A 2.4 GHz whip aerial needs a stand on the vertical tail wall of an outdoor robot. Datum: the wall's outer face, and the lower of two M5 nuts in it, which sit 20 mm apart, one above the other.

The aerial is 260 mm tall with an 18 mm base and an M6 stud 11 mm long, held by a lock nut 7 mm high. From 205 mm above the datum a steel basket overhangs the wall by 40 to 44 mm. Keep the whip 40 mm clear of it, because it sways. The tracks end 111 mm behind the wall, and nothing may stick out past them.

Branches catch the whip: allow 20 N at its tip. Rain and mud. We need 60 a year.

The whip has to pass between the basket's edge and the end of the tracks. I put its seat 66 mm out and tilt the shelf down by 7 degrees, so the aerial leans away from the basket. It clears the edge by about 50 mm, and its tip ends some 98 mm behind the wall. Upright on the same seat it would clear by only 22 mm. The slope also sheds water.

It is one folded angle of 3 mm S235, 44 mm wide, laser-cut, tumbled and powder coated. A snag gives 20 N x 263 mm = 5.3 N m. At the aerial's 6.6 mm hole that makes about 90 MPa, well under the yield of 235. The sheet also leaves 8 mm of the stud for the 7 mm nut. Two 5.5 mm holes take the wall screws.

The model, in CadQuery:

```python
"""Aerial bracket. The origin lies on the wall's outer face, 16 mm below the lower nut; z points up, and -x away from the wall."""

import math
import cadquery as cq

WALL = 3.04
CLEAR = {3: 3.4, 4: 4.5, 5: 5.5, 6: 6.6, 8: 9, 10: 11}  # clearance holes
AERIAL_OUT = 66
AERIAL_LEAN = 7
AERIAL_SCREWS = (16, 36)


def polar(radius, degrees, about=(0, 0)):
    return about[0] + radius * math.cos(math.radians(degrees)), about[1] + radius * math.sin(math.radians(degrees))


lean = math.radians(AERIAL_LEAN)
tip = polar(-AERIAL_OUT - 14, AERIAL_LEAN)
top = AERIAL_SCREWS[1] + 10
inside = (-WALL, WALL / math.cos(lean) - WALL * math.tan(lean))

# folded sheet: the inside radius of the bend is one thickness
bracket = (
    cq.Workplane("XZ")
    .polyline([tip, (0, 0), (0, top), (-WALL, top), inside, polar(WALL, AERIAL_LEAN + 90, tip)])
    .close()
    .extrude(22, both=True)
    .edges(cq.selectors.NearestToPointSelector((0, 0, 0)))
    .fillet(2 * WALL)
    .edges(cq.selectors.NearestToPointSelector((inside[0], 0, inside[1])))
    .fillet(WALL)
)

aerial_hole = (
    cq.Workplane("XY")
    .center(-AERIAL_OUT, 0)
    .circle(CLEAR[6] / 2)
    .extrude(2 * WALL, both=True)
    .rotate((0, 0, 0), (0, 1, 0), -AERIAL_LEAN)
)
screw_holes = (
    cq.Workplane("YZ")
    .pushPoints([(0, up) for up in AERIAL_SCREWS])
    .circle(CLEAR[5] / 2)
    .extrude(-WALL)
)

result = bracket.cut(aerial_hole).cut(screw_holes)
```
